This part wipes the floor behind the suction slot of a robot vacuum, dry or damp. The user pulls it off to wash it. Origin: centre of the robot, at floor level; x right, y forward, mm.

- Held by two patches of hook tape, 25 square, at (±48, -20); their faces are 4.7 above the floor.
- Two ribs of the base also end at 4.7: one 66 long at y -20, one 76 long at y -56, both centred.
- Rollers 22 across and 7 wide run at (±62, -54). The cloth may not touch them.
- The battery door's recess begins at x 62.2, and the door must open with the cloth on.
- Must wipe at least 110 wide, with light pressure: it takes weight off the rollers and slows the robot.
- 200,000 a year, plus spares.

Nothing but the cloth's own pile presses it down, so its thickness is the main choice. At 5 mm under faces 4.7 mm high, patches and ribs squeeze it by 0.3 mm, and a little more once the robot settles. I estimate under 1 N in all, to be tested together with the drive.

A felt with looped microfibre grips the hooks directly and needs no sewn-on tape. It is cut in one stroke with a steel-rule die.

The width is 124 mm, so the edge ends just short of the battery door. That width runs from y -6 to y -34 and covers both patches. Behind it the sides slope in to a 70 mm tail at y -78, which passes between the rollers with about 3 mm to spare at the closest place and still covers the whole rear rib. The corners are rounded by 4, 12 and 18 mm, so they don't fold under or fray early.

The model, in OpenSCAD:

```openscad
// Mop cloth. It lies flat on the floor. Under the robot's weight, patches and ribs
// squeeze its pile by 0.5, so that it wipes with about 0.8 N over its whole width.

$fn = 96;

MOP_W = 124;
MOP_TAIL_W = 70;
MOP_FRONT = -6;
MOP_KNEE = -34;
MOP_BACK = -78;
MOP_T = 5;

function unit(v) = v / norm(v);

// Arc of radius r that rounds the convex corner p between a and b, counterclockwise.
function rounded(a, p, b, r) =
    let (
        u = unit(a - p),
        v = unit(b - p),
        angle = acos(u * v),
        centre = p + unit(u + v) * r / sin(angle / 2),
        start = atan2(u.x, -u.y),
        sweep = 180 - angle,
        steps = ceil($fn * sweep / 360)
    )
    [for (i = [0:steps])
        let (t = start + sweep * i / steps)
        centre + r * [cos(t), sin(t)]];

// Wide under the patches, narrow between the rollers.
module mop_outline() {
    half = [[MOP_W / 2, MOP_FRONT], [MOP_W / 2, MOP_KNEE], [MOP_TAIL_W / 2, MOP_BACK]];
    radii = [4, 12, 18];
    corners = concat([for (i = [2:-1:0]) half[i]], [for (p = half) [-p.x, p.y]]);
    r = concat([for (i = [2:-1:0]) radii[i]], radii);
    n = len(corners);
    polygon([
        for (i = [0:n - 1])
            each rounded(corners[(i + n - 1) % n], corners[i], corners[(i + 1) % n], r[i])
    ]);
}

linear_extrude(height = MOP_T)
    mop_outline();
```
